A robot's formed plastic chest has to be held to its steel spine, with no screw showing in front. This bracket is the lower of two such links.

Measure from the spine's axis, at the bracket's own height. The chest's inner face is 125 mm ahead. A hollow up its middle, about 56 mm wide and 4 mm deep, need not be filled. Beside it the face is nearly flat out to about 38 mm, then falls away gently; surface data is available. The spine is 40 mm square. Behind it, a steel strap has its front face 20 mm behind the axis, with two 5.5 mm holes 76 mm apart. Screws come through these from the rear, and must hold through repeated removal.

A guest may push or pull the chest with 100 N, or shove it sideways with 50 N. 150 a year.

The link must reach past both sides of the spine and still spread its hold over a thin shell. I make it in one piece, printed in PA12 powder: a pad in front and two legs running back.

The pad is 104 × 32 mm. It bridges the hollow, and beside it follows the chest's inner face with 0.1 mm for adhesive. About 23 × 32 mm is bonded on each side, so a 100 N pull is only about 0.07 MPa on the bond. Between the legs the pad is hollowed to about 4 mm, and solid blocks remain beside them to stiffen their roots.

The legs are 16 mm round, 76 mm apart, and clear the spine by 10 mm each. They are 145 mm long. A 50 N shove puts 25 × 145 = 3.6 N m on each, about 9 MPa, which PA12 stands well. A 6 mm hole, 11 mm deep, in each end takes a metal M5 insert, so the screws can come out often.

The part in CadQuery (millimetres):

```python
"""Lower chest bracket. The origin lies on the spine's axis, 928 mm below the bracket's middle; z points up, and the chest lies toward -y."""

import math
import cadquery as cq

SHELL, DRAFT = 3, 3  # wall and draft of the formed shells
GLUE = 0.1
TORSO = [(660, 121, 111, 5.5, 110, 96, 4.8), (700, 123, 113, 5.3, 90, 97, 4.6), (780, 132, 121, 4.8, 38, 102, 4.2),
         (870, 144, 127, 4.6, 36, 112, 4.0), (960, 153, 129, 4.4, 40, 120, 4.0), (1030, 158, 127, 4.0, 68, 124, 4.0),
         (1080, 166, 122, 3.4, 110, 125, 4.0), (1122, 192, 113, 2.6, 170, 124, 4.0), (1160, 215, 101, 2.2, 220, 119, 4.0),
         (1182, 213, 91, 2.2, 220, 110, 3.8), (1198, 180, 78, 2.2, 220, 92, 3.2), (1206, 110, 62, 2.1, 220, 68, 2.4),
         (1211, 60, 48, 2.0, 220, 51, 2.0), (1223, 44, 43, 2.0, 220, 43, 2.0), (1246, 43, 42, 2.0, 220, 42, 2.0)]
FACET_FALL, FACET_BLEND = 0.3, 4
CORE_D = 25
COLUMN = 40
STRAP_LEG_X = 38
STRAPS = [(COLUMN / 2, 928), (CORE_D / 2, 1150)]  # y of the front face, and height
LEAN = math.tan(math.radians(DRAFT))
SIDES = (1, -1)


def slab(x0, x1, y0, y1, z0, z1):
    return cq.Workplane(origin=(x0, y0, z0)).box(x1 - x0, y1 - y0, z1 - z0, centered=False)


def running(steps):
    """Distance from the start to each point, given the steps between them."""
    run = [0]
    for step in steps:
        run.append(run[-1] + step)
    return run


def span(run, s):
    """Index of the last point at or before distance s."""
    return sum(r <= s for r in run) - 1


def evened(rows, count):
    """Rows at even steps, on curves that pass through the given ones and never overshoot them."""
    steps = [math.hypot(b[0] - a[0], b[1] - a[1]) for a, b in zip(rows, rows[1:])]
    rates = [[(v - u) / h for u, v in zip(a, b)] for a, b, h in zip(rows, rows[1:], steps)]
    slopes = [rates[0], *([2 * p * q / (p + q) if p * q > 0 else 0 for p, q in zip(a, b)] for a, b in zip(rates, rates[1:])), rates[-1]]
    run, out = running(steps), []
    for i in range(count):
        s = i * run[-1] / (count - 1)
        k = min(span(run, s), len(steps) - 1)
        t, h = (s - run[k]) / steps[k], steps[k]
        out.append([(1 + 2 * t) * (1 - t) ** 2 * a + t * (1 - t) ** 2 * h * p + t * t * (3 - 2 * t) * b + t * t * (t - 1) * h * q
                    for a, b, p, q in zip(rows[k], rows[k + 1], slopes[k], slopes[k + 1])])
    return out


def torso_section(z, half, depth, fullness, facet, side, count=16):
    """Points round one half of the torso (side -1: the chest), from past the seam on its left to past the seam on its right."""
    fine = []
    drop = LEAN * math.sin(math.pi / 2 * max(min((z - 1080) / 100, (TORSO[-1][0] - z) / 34, 1), 0)) ** 2  # draft on top of the shoulders
    for k in range(201):
        turn = k * math.pi / 400
        y = depth * math.sin(turn) ** (2 / fullness)
        x = (half - LEAN * y) * abs(math.cos(turn)) ** (2 / fullness)
        fall = FACET_FALL * (x - facet + math.hypot(x - facet, FACET_BLEND)) / 2 / half if side < 0 else 0
        fine.append(cq.Vector(x, side * y * (1 - fall), z - drop * y))
    run = running((b - a).Length for a, b in zip(fine, fine[1:]))
    step = run[-1] / count
    left = [cq.Vector(half + LEAN * past, -side * past, z + drop * past) for past in (2 * step, step)]
    for k in range(count):
        s = run[-1] * k / count
        i = span(run, s)
        left.append(fine[i] + (fine[i + 1] - fine[i]) * ((s - run[i]) / (run[i + 1] - run[i])))
    return [*left, cq.Vector(0, fine[-1].y, fine[-1].z), *(cq.Vector(-p.x, p.y, p.z) for p in left[::-1])]


def torso_body(side, grow):
    """One half of the torso, solid, with its skin moved out by grow; it runs on past seam, waist and collar."""
    grid = [torso_section(r[0], r[1], *(r[2:4] if side < 0 else r[5:7]), r[4], side) for r in evened(TORSO, 46)]
    wires = []
    for i, row in enumerate(grid):
        below, above, points = grid[max(i - 1, 0)], grid[min(i + 1, len(grid) - 1)], []
        for k, p in enumerate(row):
            out = (row[min(k + 1, len(row) - 1)] - row[max(k - 1, 0)]).cross(above[k] - below[k]).normalized() * side
            points.append(p + (out if 0 < i < len(grid) - 1 else cq.Vector(out.x, out.y, 0)) * grow)
        wires.append(cq.Wire.assembleEdges([
            cq.Edge.makeSpline(points, parameters=list(range(len(points)))),
            cq.Edge.makeLine(points[-1], points[0]),
        ]))
    return cq.Workplane(obj=cq.Solid.makeLoft(wires))


def chest_bracket(strap_y, z):
    """A pad bonded into the chest, with two legs that reach back to a strap of the frame."""
    strap = cq.Workplane("XZ", origin=(0, strap_y, z))
    leg_spots = [(side * STRAP_LEG_X, 0) for side in SIDES]
    hollow = slab(-STRAP_LEG_X, STRAP_LEG_X, -130, -80, z - 20, z + 20).intersect(torso_body(-1, -SHELL - 4))
    legs = strap.pushPoints(leg_spots).circle(8).extrude(140 + strap_y)
    room = torso_body(-1, -SHELL - GLUE).union(slab(-100, 100, -20, 40, z - 30, z + 30))
    holes = strap.pushPoints(leg_spots).circle(6 / 2).extrude(11)
    return (
        slab(-STRAP_LEG_X - 14, STRAP_LEG_X + 14, -140, -84, z - 16, z + 16)
        .cut(hollow)
        .union(legs)
        .intersect(room)
        .cut(holes)
    )


result = chest_bracket(*STRAPS[0])
```
